Behind a robot's smoked visor sits one opaque piece that hides the works and holds the visor on. Five a year. Datum: the webcam's axis, on the middle plane; x sideways, z up; depths from the visor's back.

- Visor: curved, 424 × 172; both lie in a rebate 4.1 deep, of which the visor takes 2. The rebate's floor is open between x ±108, up to 5 from the visor's edge, and 50 across at each eye.
- Visor holes: 38 at the datum and at x ±66, z 49; 68 × 40 at z 49. Lens barrels are 28, 26, and two of 22 set 28 apart.
- Eyes at x ±181, z 37: nine light pipes of 7 on a circle of 38, carried by this part.
- Mouth: LED matrix, 192 × 48, at z −45, leaning 15° with the visor, 13 to 15 deep. Its smile spans x ±89, z −67 to −34, and is seen from up to 50° above.
- Two M4 screws from behind, at x ±132, z 23, through 15 mm holes.

It follows a doubly curved visor and has walls, bosses and seats behind, so for five a year I print it in black nylon powder. It is turned by 45°, as it lies in the printer.

The skin is 2 mm, which with the visor and its bond fills the rebate. Its camera openings are 3 smaller all round than the visor's, so they hide the cut edges and still clear the barrels.

At each eye the skin grows by 3 to guide the pipes. The top hole is 7.4 and locates them; the other eight are 8, so that nine pipes never fight over position.

The mouth's window reaches up to z −11, since someone looking down at 50° sees the top dots about 20 higher in the visor. Walls of 2 run back to within 0.5 of the matrix and keep stray light in.

Two bosses, 9 across, take threaded inserts in holes 5 across and 7.5 deep.

CAD program (build123d, mm):

```python
"""Visor mask. The black backing that is bonded behind the visor. It frames cameras and mouth, carries the eyes, and has the bosses for the two screws.

z is the height above the robot's floor, so the webcam's axis, the datum, lies at x = 0, z = 925; -y points ahead. At the end all is turned by 45 degrees about the y axis."""

import functools
import math
from bisect import bisect
from itertools import accumulate
from build123d import *

def ring(count, across, start=45):
    """Points evenly spaced on a circle."""
    return [(across / 2 * math.cos(math.radians(start + 360 * k / count)), across / 2 * math.sin(math.radians(start + 360 * k / count))) for k in range(count)]


def pair(apart, x=0, y=0):
    return [(x - apart / 2, y), (x + apart / 2, y)]


def place(origin, z=(0, 0, 1), x=None):
    return Location(Plane(origin, x_dir=x, z_dir=z))


def facing(x, y, z, way=-1):
    """A frame whose z points ahead (or back, with way 1) and whose y points up."""
    return place((x, y, z), (0, way, 0), (-way, 0, 0))


def on(frames, points, z=0, under=False):
    """A place at each point of each frame, at height z; turned over for what goes in from under it."""
    return [f * Pos(x, y, z) * Rot(180 * under, 0, 0) for f in (frames if isinstance(frames, list) else [frames]) for x, y in points]


def mirrored(frame):
    """The same place on the robot's other side."""
    p, z = frame.position, Plane(frame).z_dir
    return place((-p.X, p.Y, p.Z), (-z.X, z.Y, z.Z))


def sin(degrees):
    return math.sin(math.radians(degrees))


def cos(degrees):
    return math.cos(math.radians(degrees))


HERE, MIDDLE = Location(), [(0, 0)]
UP, DOWN = (Align.CENTER, Align.CENTER, Align.MIN), (Align.CENTER, Align.CENTER, Align.MAX)
BOND = 0.1
WALL = 3
NECK_Z = 782
NECK_R = 130
NECK_GAP = 2
REAR = 1
INSERT_HOLE = 5
HEAD_Z = NECK_Z + NECK_GAP
HEAD_TOP = 1050
HEAD_ROWS = [(HEAD_Z, NECK_R, 0, NECK_R, NECK_R, 2, 2), (796, 135, -1, 133, 133, 2, 2), (809, 148, -9, 137, 146, 2.1, 2), (823, 173, -26, 140, 178, 2.3, 2), (845, 207, -45, 142, 228, 2.6, 1.9),
             (874, 237, -58, 144, 270, 2.8, 1.8), (904, 251, -63, 146, 285, 2.9, 1.8), (932, 253, -64, 145, 275, 2.9, 1.8), (960, 244, -64, 139, 246, 2.9, 1.8), (986, 223, -63, 127, 206, 2.8, 1.9),
             (1010, 188, -61, 108, 162, 2.6, 2), (1028, 143, -58, 84, 118, 2.4, 2), (1043, 80, -55, 48, 64, 2.1, 2), (HEAD_TOP, 0, -54, 0, 0, 2, 2)]
EAR_Y, EAR_Z, EAR_RISE, EAR_LONG, EAR_HIGH = -15, 980, 33, 62, 40
VISOR_T, MASK_T, MASK_RIM, MASK_NEST = 2, 2, 3, 45  # the mask lies aslant in the printer's room
REBATE_DEEP = VISOR_T + BOND + MASK_T
VISOR_BOSS_AT = (132, 948)
VISOR_BOSS = 9
VISOR_BOSS_DEEP = 11.5
VISOR_EDGE = [(0, 1014), (42, 1011), (80, 1002), (112, 997), (145, 995), (178, 995), (201, 987), (212, 969), (206, 948), (185, 935), (155, 923), (128, 904), (100, 878), (72, 856), (38, 844), (0, 842)]
CAMERA_Z, CAMERA_APART, WEBCAM_Z, LENS_HOLE, TWIN_HOLE = 974, 132, 925, 38, (68, 40)
EYE_X = 181
EYE_Z = 962
EYE_RING = 38
EYE_LEDS = 9
EYE_PIPE = 7
EYE_HOLES = [EYE_PIPE + 0.4] + [EYE_PIPE + 1] * (EYE_LEDS - 1)  # the top pipe locates the guide
EYE_DOTS = [(EYE_X + x, EYE_Z + z) for x, z in ring(EYE_LEDS, EYE_RING, 90)]
EYE_CUP = 46.6
EYE_SEAT_BACK = -146  # the seats behind the mask end flat here, before they thin out on the steep side
MOUTH_LEAN = 15
DOT_PITCH = 6
MOUTH = place((0, -186, 880), (0, -cos(MOUTH_LEAN), -sin(MOUTH_LEAN)), (1, 0, 0))  # the matrix's face, close behind the visor
MATRIX_SIZE = (32 * DOT_PITCH, 8 * DOT_PITCH, 10)
MATRIX_GAP = 0.5
MOUTH_WINDOW, WEBCAM_COLLAR = [(95, 914), (95, 886), (62, 860), (36, 856)], 42  # high enough to show the whole smile to one who looks down at 50 degrees


def faired(rows, girth=1, first=None, last=None):
    """A smooth run through rows, as a function of the share of its length. first, last: the columns that are stationary at that end."""
    steps = [math.hypot(b[0] - a[0], b[girth] - a[girth]) for a, b in zip(rows, rows[1:])]
    rates = [[(v - u) / h for u, v in zip(a, b)] for a, b, h in zip(rows, rows[1:], steps)]
    slopes = [list(rates[0]), *([(p * k + q * h) / (h + k) for p, q in zip(a, b)] for a, b, h, k in zip(rates, rates[1:], steps, steps[1:])), list(rates[-1])]
    for end, columns in ((0, first), (-1, last)):
        for column in columns or ():
            slopes[end][column] = 0
    run = [0, *accumulate(steps)]

    def row(share):
        k = min(max(bisect(run, share * run[-1]) - 1, 0), len(steps) - 1)
        h = steps[k]
        t = (share * run[-1] - run[k]) / h
        return [(1 + 2 * t) * (1 - t) ** 2 * a + t * (1 - t) ** 2 * h * p + t * t * (3 - 2 * t) * b + t * t * (t - 1) * h * q for a, b, p, q in zip(rows[k], rows[k + 1], slopes[k], slopes[k + 1])]

    return row


head_row = faired(HEAD_ROWS, last=(0,))


def reaches(rising, value, low=0.0, high=1.0):
    """Where a rising function takes that value."""
    for _ in range(30):
        low, high = ((low + high) / 2, high) if rising((low + high) / 2) < value else (low, (low + high) / 2)
    return low


def normal(point, share, turn):
    return (point(share, turn + 0.5) - point(share, turn - 0.5)).cross(point(share + 0.001, turn) - point(share - 0.001, turn)).normalized()


def lofted(point, shares, inset, around, at=HERE):
    """A solid through closed sections of a surface, inset along its normal."""
    wires = []
    for share in shares:
        points = [point(share, 360 * k / around) - normal(point, share, 360 * k / around) * inset for k in range(around)]
        if share in (shares[0], shares[-1]):
            points = [Vector(p.X, p.Y, sum(q.Z for q in points) / around) for p in points]
        wires.append(Wire([Edge.make_spline([(at * Pos(p)).position for p in points], periodic=True, parameters=list(range(around + 1)))]))
    return Solid.make_loft(wires)


def head_point(share, turn):
    z, half, y, ahead, behind, full_ahead, full_behind = head_row(share)
    full = (full_ahead + full_behind) / 2 - (full_ahead - full_behind) / 2 * cos(turn)
    r = (abs(cos(turn)) ** full + abs(sin(turn)) ** full) ** (-1 / full)
    u, v = -r * sin(turn), r * cos(turn)
    y += v * ((ahead + behind) / 2 + (behind - ahead) / 2 * math.tanh(2.5 * v) / math.tanh(2.5))
    ear = EAR_RISE * math.exp(-(((y - EAR_Y) / EAR_LONG) ** 2) - ((z - EAR_Z) / EAR_HIGH) ** 2) * min(half / NECK_R, 1)
    return Vector(half * u + ear * u**3, y, z)


def on_head(z, turn):
    """A frame on the outside of the head, turn degrees from the nose toward its left."""
    share = reaches(lambda s: head_row(s)[0], z)
    return place(head_point(share, 180 + turn), normal(head_point, share, 180 + turn))


def on_face(x, z):
    share = reaches(lambda s: head_row(s)[0], z)
    return on_head(z, reaches(lambda turn: head_point(share, 180 + turn).X, x, -90, 90))


@functools.cache
def head_form(inset=0):
    return lofted(head_point, [0.975 * k / 36 for k in range(37)], inset, 48)


def behind_visor(x, z):
    """A point of the visor's back, and the way from there into the head."""
    seen = Vector(x, 0, z)
    for _ in range(4):
        frame = on_face(seen.X, seen.Z)
        point = (frame * Pos(0, 0, -VISOR_T)).position
        seen += Vector(x - point.X, 0, z - point.Z)
    return point, -Plane(frame).z_dir


def rebate_plug(grow, wall=0, around=48):
    """Its sides stand square to the head, `grow` outside the visor's edge. The mask needs no `wall`."""
    floor, edge, rows = REBATE_DEEP - VISOR_T, visor_outline().edge(), []
    side = [(2 * wall, -1), (wall, floor), (wall, floor + wall / 2), (0, floor + 3 * wall / 2)] if wall else [(0, -6), (0, floor + 5)]
    for p, t in ((edge @ (k / around), edge % (k / around)) for k in range(around)):
        point, deep = behind_visor(p.X, p.Y)
        out = deep.cross(Vector(-t.Y, 0, t.X)).cross(deep).normalized()
        row = [point + out * (grow + u) + deep * v for u, v in side]
        rows.append([Vector(row[0].X, -230, row[0].Z), *row, Vector(row[-1].X, -80, row[-1].Z)])
    return Solid.make_loft([Wire([Edge.make_spline(list(points), periodic=True, parameters=list(range(around + 1)))]) for points in zip(*rows)], ruled=True)


def visor_outline(grow=0):
    points = [Vector(x, z) for x, z in VISOR_EDGE + [(-x, z) for x, z in VISOR_EDGE[-2:0:-1]]]
    away = [(b - a).normalized() for a, b in zip(points[-1:] + points, points[1:] + points[:1])]
    return Face(Wire([Edge.make_spline([p + Vector(-t.Y, t.X) * grow for p, t in zip(points, away)], periodic=True)]))


VISOR_BOSSES = [on_face(*VISOR_BOSS_AT), mirrored(on_face(*VISOR_BOSS_AT))]


def sunk(places, d, deep, above=0):
    with Locations(*(p * Pos(0, 0, above) for p in places)):
        Cylinder(d / 2, deep + above, align=DOWN, mode=Mode.SUBTRACT)


def camera_openings(rim=0):
    with BuildSketch() as openings:
        with Locations(*pair(CAMERA_APART, 0, CAMERA_Z), (0, WEBCAM_Z)):
            Circle(LENS_HOLE / 2 - rim)
        with Locations((0, CAMERA_Z)):
            SlotOverall(*(size - 2 * rim for size in TWIN_HOLE))
    return openings.sketch


def mouth_window(grow=0):
    """The room between the matrix's face and the visor."""
    with BuildPart() as window:
        with BuildSketch(Plane.XZ.offset(80)):
            Polygon(*MOUTH_WINDOW[::-1], *((-x, z) for x, z in MOUTH_WINDOW), align=None)
            offset(amount=grow)
        extrude(amount=150, dir=(0, -1, 0))
        split(bisect_by=Plane(MOUTH).offset(MATRIX_GAP - grow))
    return window.part


with BuildPart() as shade:  # it stops short of the matrix, and shuts behind its upper edge
    add(mouth_window(MASK_T))
    with Locations(MOUTH * Pos(0, MATRIX_SIZE[1] / 2 + MATRIX_GAP, MATRIX_GAP)):
        Box(2 * MATRIX_SIZE[0], 2 * MATRIX_SIZE[1], MATRIX_SIZE[2], align=(Align.CENTER, Align.MAX, Align.MAX), mode=Mode.SUBTRACT)
with BuildPart() as window:
    add(mouth_window())
    sunk([facing(0, -80, WEBCAM_Z, REAR)], WEBCAM_COLLAR, 150)
with BuildPart() as eye_seats:
    with Locations(*(facing(s * EYE_X, EYE_SEAT_BACK, EYE_Z) for s in (1, -1))):
        Cylinder(EYE_CUP / 2 + 0.6, 80, align=UP)
    add(head_form(REBATE_DEEP + WALL), mode=Mode.SUBTRACT)
with BuildPart() as mask:
    add(rebate_plug(0))
    add(head_form(REBATE_DEEP), mode=Mode.SUBTRACT)
    add(eye_seats.part)
    add(shade.part)
    with Locations(*on(VISOR_BOSSES, MIDDLE, -VISOR_BOSS_DEEP)):
        Cylinder(VISOR_BOSS / 2, VISOR_BOSS_DEEP, align=UP)
    add(head_form(REBATE_DEEP - MASK_T), mode=Mode.INTERSECT)
    add(window.part, mode=Mode.SUBTRACT)
    extrude(Plane.XZ.offset(80) * camera_openings(MASK_RIM), 150, dir=(0, -1, 0), mode=Mode.SUBTRACT)
    for (x, z), d in zip(EYE_DOTS, EYE_HOLES):
        sunk([facing(s * x, -80, z, REAR) for s in (1, -1)], d, 150)
    sunk(on(VISOR_BOSSES, MIDDLE, -VISOR_BOSS_DEEP, True), INSERT_HOLE, 7.5)
with BuildPart() as nested:
    add(mask.part, rotation=(0, MASK_NEST, 0))

result = nested.part
```
